- Fixed axle for the middle gear of three in a robot's wrist.
- Datum: the floor of the gear room, heights from it.
- The cast-iron floor is 20 mm thick and has a 12 mm bore right through.
- The gear runs on one ball bearing, 12 × 32 × 10 mm, which must lie from 6.5 to 16.5 mm high. The inner ring must be held both ways; its outside is 18.4 mm.
- The gear itself spans 3 to 20.5 mm, and a cover lies at 25 mm.
- Load: up to 1.4 kN across the pin, at the bearing's middle, when the tool starts or stops.
- Grease-filled room. Gear and bearing go on last, from the cover's side.
- 200 a year.

The pin stands on one end only, so its root decides. The load acts 11.5 mm above the floor: 1,400 × 11.5 = 16 N m, and on 12 mm diameter that is 95 MPa. Plain C45, turned from bar, carries it without hardening, because the bearing's ring doesn't turn on it.

The lower end is 12.03 mm, pressed 19 mm deep into the 12 mm bore. An 18 mm collar stops it on the floor and is 6.5 mm high, so it also sets the bearing's height. At 18 mm it backs the inner ring and stays clear of the outer one.

Above it the seat is 12.01 mm, a light grip for the ring. A circlip groove starts at 16.5 mm, right at the bearing's upper face, and holds the ring from above. The pin ends level with the gear, at 20.5 mm, well under the cover.

The part in CadQuery (millimetres):

```python
"""Idler pin. Z runs toward the cover from the wrist's centre; the gear room's floor is at z = 78."""

import cadquery as cq

LEAD_IN = 0.5
PRESS = 0.03
RING_GRIP = 0.01  # k5 under an inner ring, N7 round an outer ring
SHIM = 0.5  # DIN 988, under the circlips of the gears on either side; this pin has none
CIRCLIP = {12: (11.5, 1)}  # DIN 471: groove, thickness

B6201 = (12, 32, 10)  # bore, outside, width
B6202 = (15, 35, 11)
MITRE_BEARINGS = (33, 69)
MITRE_CLIP = 99
MITRE_HUB = MITRE_BEARINGS[1] + B6202[2], MITRE_CLIP - SHIM  # the hubs of the gears on either side, from and to
HEAD_NEAR = -58
HEAD_FLOOR = -78
IDLER_BEARING_Z = MITRE_HUB[0] + 1 + 3.5
IDLER_CLIP_Z = IDLER_BEARING_Z + B6201[2]

start, end = -HEAD_NEAR + 1, MITRE_HUB[1]
bore = B6201[0]
groove, thickness = CIRCLIP[bore]

# Pressed shank, collar and bearing seat
pin = (
    cq.Workplane("XY", origin=(0, 0, start))
    .circle((bore + PRESS) / 2)
    .extrude(-HEAD_FLOOR - start)
    .faces(">Z")
    .workplane()
    .circle(18 / 2)
    .extrude(IDLER_BEARING_Z + HEAD_FLOOR)
    .faces(">Z")
    .workplane()
    .circle((bore + RING_GRIP) / 2)
    .extrude(end - IDLER_BEARING_Z)
)

# A lead-in on each square outer edge: the collar's, then the pin's ends
pin = pin.edges("%CIRCLE").edges(cq.selectors.RadiusNthSelector(-1)).chamfer(LEAD_IN)
pin = pin.edges("<Z or >Z").chamfer(LEAD_IN)

clip_groove = (
    cq.Workplane("XY", origin=(0, 0, IDLER_CLIP_Z))
    .circle(groove)
    .circle(groove / 2)
    .extrude(thickness + 0.1)
)

result = pin.cut(clip_groove)
```
